This is the upright of a coat rack. It stands clear of the floor on four legs and carries a screw-on top. We need 10,000 a year, for heated rooms. Heights are from its bottom end.

- **Legs:** one on each side at 90°, 22 mm thick. Their straight inner edges stand 26.5 mm from the axis and reach up to 108 mm. Each is held by M6 bolts at 30 and 74 mm, in bought screw-in inserts 10 mm across the thread and 13 mm long. Bolt tips reach up to 13.5 mm past the leg's edge.
- **Top:** it seats at 885 mm on a ring 43 mm across. Below the ring is a spigot, 31.3 mm across and 25 mm long, with a 2.2 mm root radius. It must spin freely after lacquering. Its M10 stud enters an insert 18.5 mm across and 40 mm long, whose rim lies 30.5 mm below the seat.

Loads: 260 N downwards, 460 N outwards on a lower leg bolt, and 7.7 N m of bending at the seat.

The post is sawn from beech with the grain upright, then turned at its top end, routed and drilled. A 65 mm square lets each leg sink 6 mm into a groove. The groove is 22.3 mm wide and closed at 108 mm, so its end rests on the leg and the bolts only pull.

The leg inserts get 9 mm bores, 14.5 mm deep, which clear the bolt tips. They stop 12 mm from the axis and leave 10.6 mm of wood between neighbours.

The socket is 32 mm across, giving 0.7 mm of play before lacquer, and 26 mm deep, so the spigot never bottoms. Its mouth is countersunk to 36 mm to clear the spigot's root, which is 35.7 mm across. The conical floor leads the stud into the 16 mm bore for the large insert.

The top is rounded down to a 46 mm flat, just wider than the ring that sits on it. The shoulder is round about the post's axis, so it is turned on a lathe.

The model, in CadQuery:

```python
"""Lower post."""

import cadquery as cq

SIDES = (0, 90, 180, 270)  # a leg on each face
EASE = 2  # radius on the post's long edges and in the corners of the grooves
POST, POST_LENGTH, POST_Z = 65, 885, 375  # square, length, gap to the floor
POST_SEAT_D, POST_SHOULDER_R = 46, 45  # flat under the top's ring, radius of the rounded shoulder
POST_RIM, POST_DROP = 47, 19  # the shoulder runs out beyond the corners: how far out, how far down
HOUSING, HOUSING_PLAY = 6, 0.3  # each leg sits in a stopped groove and bears on its end: depth, play across
BOLT_Z = (30, 74)
SOCKET_D, SOCKET_DEPTH, SOCKET_MOUTH = 32, 26, 36  # takes the upper post's spigot; its countersink clears the spigot's root
SOCKET_CONE = 4  # the drill's point leads into the insert's bore: how far down that bore's own depth is measured from
LEG_T = 22
LEG_TOP = 483
LEG_X = POST / 2 - HOUSING  # mounting edge
LEG_INSERT_HOLE = 9
LEG_INSERT_DEPTH = 14.5
POST_INSERT_HOLE = 16
POST_INSERT_DEPTH = 45


def post_shoulder():
    """The waste outside the arc that rounds the top of the lower post."""
    return (
        cq.Workplane("XZ")
        .moveTo(POST_SEAT_D / 2, POST_LENGTH)
        .radiusArc((POST_RIM, POST_LENGTH - POST_DROP), POST_SHOULDER_R)
        .lineTo(POST_RIM, POST_LENGTH)
        .close()
        .revolve(360, (0, 0, 0), (0, 1, 0))
    )


post = cq.Workplane("XY").rect(POST, POST).extrude(POST_LENGTH).edges("|Z").fillet(EASE)

housing = (
    cq.Workplane("XY")
    .box(HOUSING, LEG_T + HOUSING_PLAY, 2 * (LEG_TOP - POST_Z))
    .edges("|X")
    .fillet(EASE)
    .translate((LEG_X + HOUSING / 2, 0, 0))
)
bolt_holes = (
    cq.Workplane("YZ", origin=(LEG_X, 0, 0))
    .pushPoints([(0, z) for z in BOLT_Z])
    .circle(LEG_INSERT_HOLE / 2)
    .extrude(-LEG_INSERT_DEPTH)
)
for side in SIDES:
    post = post.cut(housing.rotate((0, 0, 0), (0, 0, 1), side))
    post = post.cut(bolt_holes.rotate((0, 0, 0), (0, 0, 1), side))

post = post.cut(post_shoulder())

post = (
    post.copyWorkplane(cq.Workplane("XY", origin=(0, 0, POST_LENGTH)))
    .cskHole(SOCKET_D, SOCKET_MOUTH, 90, depth=SOCKET_DEPTH)
    .copyWorkplane(cq.Workplane("XY", origin=(0, 0, POST_LENGTH - SOCKET_DEPTH)))
    .cskHole(POST_INSERT_HOLE, SOCKET_D, 118, depth=SOCKET_CONE + POST_INSERT_DEPTH)
)

result = post
```
